Requirements for the link between a small car's steering plate and one front wheel's knuckle:
- It joins two steel ball studs with 4.5 mm balls, both upright, 35.2 mm apart between ball centres.
- One ball is 5 mm higher than the other at rest, and the wheel's travel changes that, so both ends must tilt and swivel freely.
- It pushes and pulls with up to 12 N.
- It should go on and come off by hand, without tools, and survive pupils doing so repeatedly.
- The length is fixed; no adjustment is wanted.

The car runs on floors and dry playgrounds. We build 200 cars a year with two links each, so 400.

Snapping over a ball asks for a material that stretches and comes back, so I leave out glass fibre and mould the link in plain PA6. Each end is a ring of 7 mm, 2.6 mm wide, with a spherical seat. Its mouth is 4.2 mm, so the 4.5 mm ball has to spread it by 0.3 mm to pass. The narrow ring leaves the rod free to tilt on the stud.

Between the rings runs a round rod, about 3 mm at its thinnest. Pushing is the critical case: taking 1,000 MPa for damp nylon, a 3 mm rod of this length buckles at about 32 N, against 12 N of load. It thickens to 4 mm toward the ends, and there is a short 4 mm collar in the middle.

The mould parts through the rod's axis. The seats are undercut, but the rings are soft enough to strip off their pins, so no slides are needed.

The part in CadQuery (millimetres):

```python
"""Track rod."""

from math import cos, dist, radians, sin
import cadquery as cq

BALL_D = 4.5
BALL_H = 4.0
WHEELBASE = 203
TYRE_R = 35.5
HUB = (66, TYRE_R)
STEER_ARM = (21.5, 4.2)  # the knuckle's ball, behind and inboard of the kingpin
POST_X = -64
CRANK_L = 14.5
PLATE_BALL_Y = 27
PLATE_BALL_Z, KNUCKLE_ARM_T = 46.5, 4
CRANK_POSE = 33


KNUCKLE_BALL_Z = TYRE_R + KNUCKLE_ARM_T / 2 + BALL_H


def plate_place(crank):
    return POST_X - CRANK_L * cos(radians(crank)), -CRANK_L * sin(radians(crank))


def plate_ball(side, crank=CRANK_POSE):
    x, y = plate_place(crank)
    return x, y + side * PLATE_BALL_Y, PLATE_BALL_Z


TRACK_ROD_L = dist(plate_ball(1, 0), (STEER_ARM[0] - WHEELBASE / 2, HUB[0] - STEER_ARM[1], KNUCKLE_BALL_Z))
END_D, END_W, END_MOUTH = 7, 2.6, BALL_D - 0.3


def ball_eye(y=0):
    """A ring that snaps over a ball stud along z."""
    return (
        cq.Workplane("XY", origin=(0, y, 0))
        .circle(END_D / 2)
        .circle(END_MOUTH / 2)
        .extrude(END_W / 2, both=True)
        .cut(cq.Workplane("XY", origin=(0, y, 0)).sphere(BALL_D / 2 + 0.04))
    )


middle = TRACK_ROD_L / 2
half = [(0, 2.8), (1.2, 2.8), (2, 5), (2, 9), (1.5, 9.6), (1.5, middle - 1.6), (2, middle - 1.2)]
result = (
    cq.Workplane("XY")
    .polyline([*half, *[(r, TRACK_ROD_L - y) for r, y in reversed(half)]])
    .close()
    .revolve(360, (0, 0, 0), (0, 1, 0))
    .union(ball_eye())
    .union(ball_eye(TRACK_ROD_L))
)
```
